Strapped under a drone's arm, a speed controller needs an upper cover, welded to its lower half. Heights are from the seam and x from the inner end. The lower half is 60 mm long, 19 mm wide up to x = 14 mm and 25 mm from 17 mm, with a 1.3 mm rim; its 1.4 mm pegs at x = 20.9, y = ±8.4 mm hold the board, top at −1.15 mm, and end at +0.35 mm. Capacitors need 6.2 mm above the board from x = 10 to 16.5 mm within y = ±7 mm, and on to 24.5 mm within ±3.8 mm. The arm's two rails bear at +3.8 mm, with a channel 17.6 mm wide and 3 mm deep between them. Three 4.6 mm sockets at y = 0 and ±7.6 mm run out to x = 75 mm; two 2.3 mm leads at y = ±4.6 mm and a flat signal lead enter opposite. UL 94 V-0, 120,000 a year.

The capacitors are taller than the space under the rails, so only they get a raised roof. A hood rises to 6.3 mm inside the arm's channel, 0.5 mm short of its ceiling, while the rest of the cover stays flat at 3.8 mm for the rails.

The hood narrows behind the first capacitors. At full width it would cut into the ceiling that carries two bosses. These reach down over the pegs and stop 0.15 mm above the board, so it can't lift off, yet the welding horn doesn't press on it.

PC-ABS V0 is moulded with 1.3 mm walls, 1.1 mm in the hood, and welds ultrasonically to its twin rim. Three tongues a side, 5 mm long, reach 0.7 mm into the lower half with 0.08 mm of play and locate it during the weld.

A plain rim would spread the horn's energy over its full 1.3 mm and weld poorly. So each side's rim has a ridge to start the melt, 0.5 mm wide at its root and 0.35 mm high, from x = 3 to 57 mm. It stands on a land set back 0.08 mm, which leaves room for the film that it melts into.

Half-tubes at the outer end close round the sockets, and notches at the inner end pass the leads.

CAD program (CadQuery, mm):

```python
"""ESC upper cover as moulded, with the ridges that melt into the seam."""

import math
import cadquery as cq

ESC_HALF_H, ESC_WALL = 3.8, 1.3
ESC_NOSE_L, ESC_FLARE_L, ESC_BODY_L, ESC_L = 14, 17, 60, 75
ESC_NOSE_W, ESC_W = 19, 25
ESC_DRAFT = 3
SOCKET_YS = [-7.6, 0, 7.6]
SOCKET_TUBE_D = 6.8
SOCKET_SEAT_D = 4.85
HOOD_XS, HOOD_HALVES = (8.2, 17.4, 20.6, 26.4), (8.4, 5.2)  # the hood over the three capacitors; it stands between the arm's rails
HOOD_H, HOOD_WALL = 6.3, 1.1
LIP_XS, LIP_L, LIP_T, LIP_H, LIP_PLAY = (7.5, 30, 54), 5, 0.9, 0.7, 0.08  # three tongues a side locate the upper cover in the lower
BEAD_W, BEAD_H, BEAD_TIP, BEAD_L = 0.5, 0.35, 0.06, ESC_BODY_L - 6  # ridge along each side of the rim, which starts the weld
WELD_FILM = (BEAD_W + BEAD_TIP) / 2 * BEAD_H / ESC_WALL  # what it leaves across the rim when it has melted
POWER_LEAD_D = 2.3
SIGNAL_LEAD_D = 1.2
POWER_LEAD_Y = 4.6
ESC_BOARD_TOP = -POWER_LEAD_D / 2
PEGS = [(20.9, -8.4), (20.9, 8.4)]
PEG_HOLE_D = 1.7
PEG_BOSS_D = 3.7
BOARD_PLAY = 0.15  # left over the board when the weld has closed, so that the horn doesn't bear on it


def mirrored(points):
    """A half outline above the x axis, closed by its mirror image; anticlockwise."""
    return [(x, -y) for x, y in points] + points[::-1]


def rounded_polygon(points, radius):
    """A polygon with one corner radius."""
    outline = cq.Wire.makePolygon([cq.Vector(x, y) for x, y in points], close=True)
    return outline.fillet2D(radius, outline.Vertices())


def esc_plan(inset=0, ends=None):
    x0, x1 = ends or (inset, ESC_BODY_L - inset)
    nose, body, shift = ESC_NOSE_W / 2 - inset, ESC_W / 2 - inset, 0.41 * inset
    return rounded_polygon(mirrored([(x0, nose), (ESC_NOSE_L + shift, nose), (ESC_FLARE_L + shift, body), (x1, body)]), max(2.5 - inset, 1))


def esc_room():
    """The hollow of the cover, with the seats of the sockets and the ways of the leads."""
    room = (
        cq.Workplane("XY")
        .add(esc_plan(ESC_WALL))
        .toPending()
        .extrude(ESC_HALF_H - ESC_WALL, taper=ESC_DRAFT)
        .faces(">Z")
        .edges()
        .fillet(0.35)
    )
    seats = (
        cq.Workplane("YZ", origin=(ESC_BODY_L - ESC_WALL - 0.5, 0, 0))
        .pushPoints([(y, 0) for y in SOCKET_YS])
        .circle(SOCKET_SEAT_D / 2)
        .extrude(ESC_L - ESC_BODY_L + ESC_WALL + 0.5)
    )
    leads = (
        cq.Workplane("YZ")
        .slot2D(3.6, SIGNAL_LEAD_D + 1.3)
        .pushPoints([(POWER_LEAD_Y, 0), (-POWER_LEAD_Y, 0)])
        .circle(POWER_LEAD_D / 2 + 0.15)
        .extrude(ESC_WALL + 0.5)
    )
    return room.union(seats).union(leads)


def esc_shell():
    body = (
        cq.Workplane("XY")
        .add(esc_plan())
        .toPending()
        .extrude(ESC_HALF_H, taper=ESC_DRAFT)
        .faces(">Z")
        .edges()
        .fillet(1)
    )
    tubes = (
        cq.Workplane("YZ", origin=(ESC_BODY_L - 1, 0, 0))
        .pushPoints([(y, 0) for y in SOCKET_YS])
        .circle(SOCKET_TUBE_D / 2)
        .extrude(ESC_L - ESC_BODY_L + 1)
    )
    web = (  # web that ties the three tubes
        cq.Workplane("YZ", origin=(ESC_BODY_L - 1, 0, 0))
        .rect(SOCKET_YS[-1] - SOCKET_YS[0], 4)
        .extrude((ESC_L - ESC_BODY_L) / 2 + 1)
    )
    upper_half = cq.Workplane("XY").box(3 * ESC_L, 3 * ESC_W, 3 * ESC_HALF_H, centered=(True, True, False))
    return body.union(tubes).union(web).intersect(upper_half).cut(esc_room())


def seam_strips(outer, inner, xs=(ESC_BODY_L / 2,), length=BEAD_L):
    """Strips between two insets of the covers' outline, on both sides, each centred on an x."""
    return (
        cq.Sketch()
        .face(esc_plan(outer))
        .face(esc_plan(inner, (1, ESC_BODY_L - 1)), mode="s")
        .push([(x, 0) for x in xs])
        .rect(length, 2 * ESC_W, mode="i")
        .reset()
    )


def hood_plan(inset):
    (start, shoulder, neck, end), (wide, narrow), shift = HOOD_XS, HOOD_HALVES, 0.41 * inset
    half = [(start + inset, wide - inset), (shoulder - shift, wide - inset), (neck - shift, narrow - inset), (end - inset, narrow - inset)]
    return rounded_polygon(mirrored(half), 2 - inset)


def hood(wall):
    """The hood's outside, or with a wall the room in it."""
    foot, top = ESC_HALF_H - 0.5 - (ESC_WALL if wall else 0), HOOD_H - wall
    plans = [
        hood_plan(wall + (z - foot) * math.tan(math.radians(ESC_DRAFT / 2))).moved(cq.Location((0, 0, z)))
        for z in (foot, top)
    ]
    body = cq.Workplane(obj=cq.Solid.makeLoft(plans, True))
    return body.faces(">Z").edges().fillet(0.3 if wall else 1)


ceiling, boss_z = ESC_HALF_H - ESC_WALL, ESC_BOARD_TOP + BOARD_PLAY
cover = esc_shell().union(hood(0)).cut(hood(HOOD_WALL))

inner = ESC_WALL + LIP_PLAY + LIP_T
lip_roots = cq.Workplane("XY").placeSketch(seam_strips(ESC_WALL / 2, inner, LIP_XS, LIP_L)).extrude(ceiling + 0.2)
lips = cq.Workplane("XY").placeSketch(seam_strips(ESC_WALL + LIP_PLAY, inner, LIP_XS, LIP_L)).extrude(-LIP_H)
cover = cover.union(lip_roots).union(lips)

# bosses that take the pegs and keep the board on them
boss_h = ceiling - boss_z
boss = cq.Solid.makeCone(PEG_BOSS_D / 2 - boss_h * math.tan(math.radians(1)), PEG_BOSS_D / 2, boss_h)
peg_plane = cq.Workplane("XY", origin=(0, 0, boss_z)).pushPoints(PEGS)
cover = cover.union(peg_plane.eachpoint(lambda loc: boss.moved(loc)))
cover = cover.cut(peg_plane.circle(PEG_HOLE_D / 2).extrude(boss_h))

# a land along each side, set back by the film, and the ridge on it
cover = cover.cut(cq.Workplane("XY").placeSketch(seam_strips(-0.1, ESC_WALL + LIP_PLAY / 2)).extrude(WELD_FILM))
for side in ("<Y", ">Y"):
    root, tip = (
        seam_strips((ESC_WALL - w) / 2, (ESC_WALL + w) / 2).faces(side).val().outerWire().moved(cq.Location((0, 0, z)))
        for w, z in ((BEAD_W, WELD_FILM), (BEAD_TIP, WELD_FILM - BEAD_H))
    )
    cover = cover.union(cq.Workplane(obj=cq.Solid.makeLoft([root, tip], True)))

result = cover
```
